- Job: the worm wheel that turns a prosthetic finger at its knuckle, and holds it there with the motor off.
- Worm: hardened stainless, single start, right-handed, module 0.6, pitch diameter 6.8 mm, pressure angle 25°. Its axis lies 13.0 mm from the wheel's.
- Reduction: 32 to 1.
- Inside the wheel sits a tolerance ring, 13 mm outside and 4.5 mm wide, which slips at 3.5 N m so that a blow folds the finger.
- Side room: 5.1 mm between the finger's steel spine and a fixed lug.
- Loads: 1.8 N m from the motor, 3.5 N m when the ring slips. Greased, slow, in an open hinge.
- 1,500 a year.

A ratio of 32 on a single-start worm means 32 teeth, so the pitch diameter is 19.2 mm. When the ring slips, a tooth carries 3.5 / 0.0096 = 365 N.

I use phosphor bronze because it runs well against the hardened worm and wears in its place. The width is 5 mm, which leaves 0.1 mm of the side room.

A plain cylindrical wheel would touch the worm almost at a point. I hollow the rim to the worm's curve: 20.7 mm outside, 20.4 mm in the middle. The tooth flanks are hollowed to the same curve, and that spreads contact over a line about 2.2 mm long.

The blank is turned and its 13 mm bore reamed first, then the teeth are hobbed from that bore, so they run true to the ring. A hob of the worm's size first feeds straight across, about 0.15 mm short of depth, then plunges to full depth in the middle of the width, which hollows the flanks. Tooth roots lie 8.85 mm from the axis, which leaves 2.35 mm of rim over the ring. The bore is plain: a key or flat would stop the ring from slipping. The tooth gaps have 0.04 mm of backlash.

CAD program (CadQuery, mm):

```python
"""Knuckle wheel."""

import math
import cadquery as cq


class Gear:
    def __init__(self, module, teeth, worm_d, width, outside, throat):
        self.module = module
        self.teeth = teeth
        self.worm_d = worm_d
        self.width = width
        self.outside = outside
        self.throat = throat


KNUCKLE_GEAR = Gear(0.6, 32, 6.8, 5, 20.7, 0.18)
PRESSURE_ANGLE, BACKLASH, WHEEL_CHAMFER = 25, 0.04, 0.3
HUB_D = 12
SLIP_RING_T = 0.5


def polar(radius, angle):
    return (radius * math.cos(math.radians(angle)), radius * math.sin(math.radians(angle)))


def throat(gear):
    """The worm's distance from the wheel's axis, and the radius of the hollow in the wheel's rim."""
    return (gear.module * gear.teeth + gear.worm_d) / 2, gear.worm_d / 2 - gear.module


def throat_half(gear):
    return math.sqrt(gear.throat * (gear.worm_d - gear.throat))


def tooth_gap(gear, level):
    """The section, at that level along the wheel's axis, that the hob sweeps out as the two roll together."""
    m, pitch, centres, worm = gear.module, gear.module * gear.teeth / 2, throat(gear)[0], gear.worm_d / 2
    wrap = max(-throat_half(gear), min(level, throat_half(gear)))
    root = centres - math.sqrt((worm + 1.25 * m) ** 2 - wrap**2)
    radii = [root + (gear.outside / 2 + 0.1 - root) * share for share in (0.02, 0.25, 0.5, 0.75, 1)]

    def reach(r, roll, side):
        below = centres - r * math.cos(roll)
        half = (math.pi * m / 2 + BACKLASH) / 2 - (math.hypot(below, wrap) - worm) * math.tan(math.radians(PRESSURE_ANGLE))
        middle = m / 2 * (math.atan2(wrap, below) + (level - wrap) / worm)
        return math.degrees(side * roll + (half - side * (r * math.sin(roll) - middle)) / pitch)

    a, b = (
        [
            cq.Vector(*polar(r, side * max(reach(r, math.acos(root / r) * k / 60, side) for k in range(-60, 61))), level)
            for r in radii
        ]
        for side in (-1, 1)
    )
    return cq.Wire.assembleEdges(
        [
            cq.Edge.makeSpline(a, parameters=[0, 1, 2, 3, 4]),
            cq.Edge.makeLine(a[-1], b[-1]),
            cq.Edge.makeSpline(b[::-1], parameters=[0, 1, 2, 3, 4]),
            cq.Edge.makeLine(b[0], a[0]),
        ]
    )


def toothed(gear, bore_d):
    """A right-handed throated worm wheel about Y, with a tooth on +X."""
    half = gear.width / 2
    blank = (
        cq.Workplane("XY", origin=(0, 0, -half))
        .circle(gear.outside / 2)
        .extrude(gear.width)
        .edges("%CIRCLE")
        .chamfer(WHEEL_CHAMFER)
        .faces(">Z")
        .workplane()
        .hole(bore_d)
        .cut(cq.Workplane(obj=cq.Solid.makeTorus(*throat(gear))))
    )
    gap = cq.Solid.makeLoft([tooth_gap(gear, (half + 0.1) * k / 4) for k in range(-4, 5)])
    gaps = [
        gap.rotate(cq.Vector(0, 0, 0), cq.Vector(0, 0, 1), (k + 0.5) * 360 / gear.teeth)
        for k in range(gear.teeth)
    ]
    return (
        cq.Workplane(obj=blank.val().cut(*gaps))
        .clean()
        .solids()
        .rotate((0, 0, 0), (1, 0, 0), 90)
    )


WHEEL_BORE_D = HUB_D + 2 * SLIP_RING_T

result = toothed(KNUCKLE_GEAR, WHEEL_BORE_D)
```
